- Inside a robot's elbow, this holds the sockets where the cables to the forearm come apart for repair.
- Datum: the elbow's axis; y across, z up, in mm. The part lies square to x.
- It is screwed to two M4 posts at (-14, -45) and (20, -45).
- Snap-in sockets, made for a wall 4 thick: two of 9 diameter with 11 collars, three of 8 with 10 collars. Also an M12 air union with a 14 hexagon.
- An M4 post, 60 long, for a cable clip stands on it at (33, -51.5).
- A motor ends at z -34 above it. Under the motor a 4 mm rod must pass at (0, -39) to tension a belt.
- Below, the casting's wall is some 100 from the axis. Plugs are pushed in and pulled out by hand.
- 150 a year.

The sockets latch in a 4 mm wall, so the plate is 4 mm aluminium sheet, cut by laser. The thickness also gives the clip's post nearly six turns of M4 thread, tapped in the plate.

All six connections must fit below the motor. Four sockets stand in two close rows and the fifth beside them, 12.5 to 13.2 mm apart, which leaves at least 2 mm between collars and at least 3.8 mm of metal between holes. The holes are 0.2 mm larger than the sockets. The air union gets its own corner at (-12, -61).

The outline wraps round these holes and the posts, about 60 x 37 mm in all. Between the two posts the top edge dips in a hollow of 9 mm radius, down to z -47, and that is where the tensioning rod passes. The ears round the posts stay 5 mm below the motor.

CAD program (build123d, mm):

```python
"""Plug plate, drawn flat: x and y here are the elbow's y and z, and the thickness runs along the elbow's x."""

import math
from collections import namedtuple
from functools import cache
from build123d import *

X, Y, Z = Vector(1, 0, 0), Vector(0, 1, 0), Vector(0, 0, 1)
LEAD_IN = 0.5  # chamfer at the mouth of a seat
PITCH = {2: 0.4, 3: 0.5, 4: 0.7, 5: 0.8, 6: 1.0, 8: 1.25, 10: 0.75, 12: 1.0, 16: 1.0, 20: 1.0}
CLEAR = {2: 2.4, 3: 3.4, 4: 4.5, 5: 5.5, 6: 6.6, 8: 9}
RUN_ON = {"tapped": 2, "tapped flat": 1.6}  # pitches that the tap drill runs on past a blind thread
Holes = namedtuple("Holes", "spots way d depth kind sink", defaults=("through", None))  # kind: through, blind, pointed, tapped, tapped flat, tapped through, reamed; sink: (d, depth), depth 0 for a cone
Bore = namedtuple("Bore", "at way steps")  # steps: (d, depth from the mouth, True for a seat that fits)
Flat = namedtuple("Flat", "plane circles above")  # a milled face: what stands above the plane inside the outline goes


def facing(at, way):
    """The plane at a point whose normal is the given way."""
    way = Vector(way).normalized()
    across = Y if abs(way.X) > 0.99 else X
    return Plane(origin=at, x_dir=across - way * across.dot(way), z_dir=way)


def level(spots, z):
    return [Vector(x, y, z) for x, y in spots]


def turned(section, at=(0, 0, 0), way=Z):
    """A body of revolution from its half section (r, along)."""
    half = Face(Wire.make_polygon([(r, 0, z) for r, z in section]))
    return Solid.revolve(half, 360, Axis.Z).moved(facing(at, way).location)


def cutters(feature, above=0.0):
    """The room that a milled face, a stepped bore or a row of holes takes out."""
    if isinstance(feature, Flat):
        return [drawn(*feature)]
    if isinstance(feature, Bore):
        section, top = [(0, above)], 0
        for d, depth, fits in feature.steps:
            edge = LEAD_IN * fits
            section += [(d / 2 + edge, -top or above), (d / 2 + edge, -top), (d / 2, -top - edge), (d / 2, -depth)]
            top = depth
        return [turned(list(dict.fromkeys(section + [(0, -top)])), feature.at, feature.way)]
    r, section = feature.d / 2, [(0, above)]
    if feature.sink:
        wide, deep = feature.sink[0] / 2, feature.sink[1]
        section += [(wide, above), (wide, -deep), (r, -deep or r - wide)]
    else:
        section += [(r, above)]
    section += [(r, -feature.depth)]
    if feature.kind in RUN_ON:
        core, floor = r - PITCH[feature.d] / 2, feature.depth + RUN_ON[feature.kind] * PITCH[feature.d]
        section += [(core, -feature.depth), (core, -floor), (0, -floor - core * math.tan(math.radians(20)) * (feature.kind == "tapped"))]
    else:
        section += [(0, -feature.depth - r * math.tan(math.radians(31)) * (feature.kind == "pointed"))]
    return [turned(list(dict.fromkeys(section)), spot, feature.way) for spot in feature.spots]


def cut(*features, above=0.0):
    """Takes holes, bores and solids out of the part that is being built."""
    for feature in features:
        add(cutters(feature, above) if isinstance(feature, (Holes, Bore, Flat)) else feature, mode=Mode.SUBTRACT)


def outline(circles, inset=0.0):
    """The face inside a band laid anticlockwise round circles (x, y, r); a negative radius is a hollow."""
    if len(circles) == 1:
        return Face(Wire.make_circle(circles[0][2] - inset, Plane(circles[0][:2])))
    round_ = [(Vector(x, y), r - inset) for x, y, r in circles]
    pairs = list(zip(round_, round_[1:] + round_[:1]))
    turns = [math.atan2((b - a).Y, (b - a).X) - math.acos((ra - rb) / (b - a).length) for (a, ra), (b, rb) in pairs]
    outs, edges = [Vector(math.cos(t), math.sin(t)) for t in turns], []
    for ((a, ra), (b, rb)), out, then in zip(pairs, outs, outs[1:] + outs[:1]):
        edges += [Edge.make_line(a + out * ra, b + out * rb), Edge.make_tangent_arc(b + out * rb, Vector(-out.Y, out.X), b + then * rb)]
    return Face(Wire(edges))


def drawn(plane, circles, length, inset=0.0):
    return Solid.extrude(plane * outline(circles, inset), plane.z_dir * length)


Plug = namedtuple("Plug", "name rating d length")
WRIST_PLUG = Plug("Wrist motor plug", "250 V 5 A", 9, 12)
ENCODER_PLUG = Plug("Encoder plug", "30 V 1 A, screened", 8, 12)
SIGNAL_PLUG = Plug("Signal plug", "30 V 2 A, 8 contacts", 8, 12)
RACK_T = 4
RACK_PLAY = 0.2
UNION_THREAD = 12
BREAK_POSTS, BREAK_AIR, BREAK_CLIPS = [(-14, -45), (20, -45)], (-12, -61), ((-24, -46), (33, -51.5))
BREAK_SPOTS = {"motor 5": (WRIST_PLUG, (15, -67.5)), "motor 6": (WRIST_PLUG, (2, -67.5)), "encoder 5": (ENCODER_PLUG, (26.5, -61.5)), "encoder 6": (ENCODER_PLUG, (2, -55)), "tool": (SIGNAL_PLUG, (15, -55))}
BREAK_OUTLINE = [(*BREAK_POSTS[0], 6), (*BREAK_AIR, 10), *((*BREAK_SPOTS[key][1], 8.5) for key in ("motor 6", "motor 5", "encoder 5")), (*BREAK_CLIPS[1], 5.5), (*BREAK_POSTS[1], 6), (1, -38, -9)]
BREAK_TAP = Holes(level(BREAK_CLIPS[1:], RACK_T), Z, 4, RACK_T, "tapped through")


@cache
def make_plug_plate():
    holes = [([spot], plug.d + RACK_PLAY) for plug, spot in BREAK_SPOTS.values()] + [([BREAK_AIR], UNION_THREAD + 0.3), (BREAK_POSTS, CLEAR[4])]
    with BuildPart() as plate:
        with BuildSketch():
            add(outline(BREAK_OUTLINE))
            for spots, d in holes:
                with Locations(spots):
                    Circle(d / 2, mode=Mode.SUBTRACT)
        extrude(amount=RACK_T)
        cut(BREAK_TAP)
    return plate.part


result = make_plug_plate()
```
